Two conical brass pipes of a horn's body meet end to end, and we need the sleeve that joins them. Both ends are 28.0 mm outside and run straight for about 15 mm from the joint before they begin to taper and curve. They butt with a gap of 0.3 mm. The sleeve is the only thing that holds and seals this joint. Damp air at up to 10 kPa passes inside. The worst load is 100 N along the pipe, from a hand leaning on a support further up. It sits in plain view on a silver-coloured instrument, so it should look like a proper fitting. Quantity: 300 a year.

A plain cylinder that is soldered over both pipes does the job. I turn it from nickel silver tube, since 300 a year don't justify a forming tool, and silver plate it.

The bore is 28.06 mm, which leaves 0.03 mm a side for solder to creep into. At 30 mm long the sleeve uses all the straight pipe there is and laps each end by 14.85 mm. That gives π x 28 x 14.85 = 1,300 mm² of solder a side, so 100 N means less than 0.1 MPa. The long lap mainly keeps the two pipes in line and the joint tight.

The wall is 0.6 mm. Two pairs of rounded beads, 0.3 mm high, are turned on the outside as decoration.

CAD program (CadQuery, mm):

```python
"""Small ferrule."""

import math

import cadquery as cq

SHEET = 0.6
SEAM = 0.03
SMALL_D = 28
SMALL_L = 30

d = SMALL_D
length = SMALL_L

r = d / 2 + SEAM + SHEET
bead_height = 1.2 - math.sqrt(1.2**2 - 0.8**2)

# half section (radius, z)
profile = cq.Workplane("XZ").moveTo(r - SHEET, -length / 2).lineTo(r, -length / 2)
for z in (-length / 4 - 1.4, -length / 4 + 1.4, length / 4 - 1.4, length / 4 + 1.4):
    profile = profile.lineTo(r, z - 0.8).threePointArc((r + bead_height, z), (r, z + 0.8))

result = (
    profile.lineTo(r, length / 2)
    .lineTo(r - SHEET, length / 2)
    .close()
    .revolve(360, (0, 0, 0), (0, 1, 0))
)
```
